A robot pedestal has a column of four uprights between a steel deck and a top plate. This one stands at two of the corners, so 2,000 are needed a year.

Datum: centre of its foot, z up.
- Height 853 mm. One M12 screw on the axis at each end, reaching in 20 mm below and 22 mm above.
- Beams butt against the faces at y = ±35. Two M10 bolts at x = 0, z = 36 and 62, run right through the post along y and clamp them.
- Rails meet the faces at x = +35 and y = +35. One M8 screw for each bracket at z = 729.
- M8 fixing points for guards on the faces at x = −35 and y = −35, at z = 165, 683 and 708.
- Load: up to 2.8 kN of compression or 2.0 kN of pull, reversing as the arm swings.
- Washed floor area.

Stress is no concern here: 2.8 kN on about 2,200 mm² is 1.3 MPa. The joints shape the section. I extrude a 70 mm square in 6063-T6 with 5 mm walls and a 24 mm core, tied by 3 mm webs that run from wall to wall. The M10 bolts clamp through the post, and without webs and core they would pull the hollow walls together.

The core's 10.2 mm bore is the M12 tapping size, so both ends are tapped without drilling, 26 mm deep. The lower cross bolt's hole starts at z = 30.5, 4.5 mm above that thread.

After sawing, a drill jig places the side holes: Ø11 through for the bolts, Ø11 in one wall for rivet nuts at the brackets, where a 5 mm wall is short for a loaded M8 thread, and plain M8 threads for the lightly loaded guards.

The part in build123d (millimetres):

```python
"""Corner post."""

from types import SimpleNamespace as Sizes
from build123d import *

PEDESTAL_H = 1000
TAP_DRILL = {3: 2.5, 4: 3.3, 5: 4.2, 6: 5, 8: 6.8, 10: 8.5, 12: 10.2, 16: 14}
CLEAR = {3: 3.4, 4: 4.5, 5: 5.5, 6: 6.6, 8: 9, 10: 11, 12: 13.5, 16: 17.5}
STAND = Sizes(w=460, d=340, top_t=20, m=12, thread=26)
POST = Sizes(w=70, wall=5, rib=3, boss=24, corner=4, m=8, low_screw=165)
BEAM = Sizes(w=50, h=100, wall=5, corner=2, access=18, groove=(4, 1.5), groove_z=38)
BLOCK = Sizes(l=90, play=2, corner=3, m=10, bolts=26, bolt_l=180, thread=24, draw=(18, 72), draw_thread=17, side_threads=(17, 12), washer=(10.5, 20, 2))  # joins a beam to a post
DECK = Sizes(z=112, t=15, back=650)
RIVET_NUT = Sizes(m=8, d=11, l=15)  # in the profiles' thin walls
BRACKET = Sizes(leg=70, t=7, w=40, hole=24, m=8, brace=4)
PANEL = Sizes(t=3, m=6, sleeve=12, screws=(45, 70))  # screws: from a beam's end
DECK_TOP = DECK.z + DECK.t
POST_L = PEDESTAL_H - STAND.top_t - DECK_TOP
BLOCK_Z = (BEAM.h - BLOCK.play) / 2
FLIP = Rot(180, 0, 0)


def post_section():
    """Its webs run from wall to wall, so that the joint blocks' bolts clamp through it"""
    with BuildSketch() as section:
        Rectangle(POST.w - 2 * POST.wall, POST.w - 2 * POST.wall)
        with PolarLocations((POST.boss - POST.rib) / 2, 4):
            Rectangle(POST.rib, POST.w, mode=Mode.SUBTRACT)
        Rectangle(POST.boss, POST.boss, mode=Mode.SUBTRACT)
        voids = fillet(section.vertices(), 1.5)
        RectangleRounded(POST.w, POST.w, POST.corner)
        add(voids, mode=Mode.SUBTRACT)
        Circle(TAP_DRILL[STAND.m] / 2, mode=Mode.SUBTRACT)
    return section.sketch


def post_face(x, y, z):
    return Plane((x * POST.w / 2, y * POST.w / 2, z), z_dir=(x, y, 0))


def block_bolt_holes(x, y):
    return [(post_face(x, y, BLOCK_Z + side * BLOCK.bolts / 2), CLEAR[BLOCK.m], POST.w) for side in (-1, 1)]


def post_screw_seats():
    """On a corner post's two outer faces: fixing points for guards and sensors, each with its screw in."""
    return [post_face(x, y, z) for x, y in ((-1, 0), (0, -1)) for z in (POST.low_screw, *(POST_L - BEAM.h - down for down in PANEL.screws))]


def bracket_nut_seats():
    return [post_face(x, y, POST_L - BEAM.h - BRACKET.hole) for x, y in ((1, 0), (0, 1))]


def corner_post_holes(mirrored=False):
    """(plane, diameter, depth): for the rivet nuts of two corner brackets, the outer screws, and the joint blocks' bolts, which run along the deck."""
    walls = [(seat, diameter, POST.wall + 1) for seats, diameter in ((bracket_nut_seats(), RIVET_NUT.d), (post_screw_seats(), POST.m)) for seat in seats]
    return walls + block_bolt_holes(*((1, 0) if mirrored else (0, 1)))


length = POST_L
side_holes = corner_post_holes()

with BuildPart() as post:
    extrude(post_section(), amount=length)
    with Locations(FLIP, Pos(0, 0, length)):
        Hole(STAND.m / 2, STAND.thread)
    for plane, diameter, depth in side_holes:
        with Locations(plane):
            Hole(diameter / 2, depth)

result = post.part
```
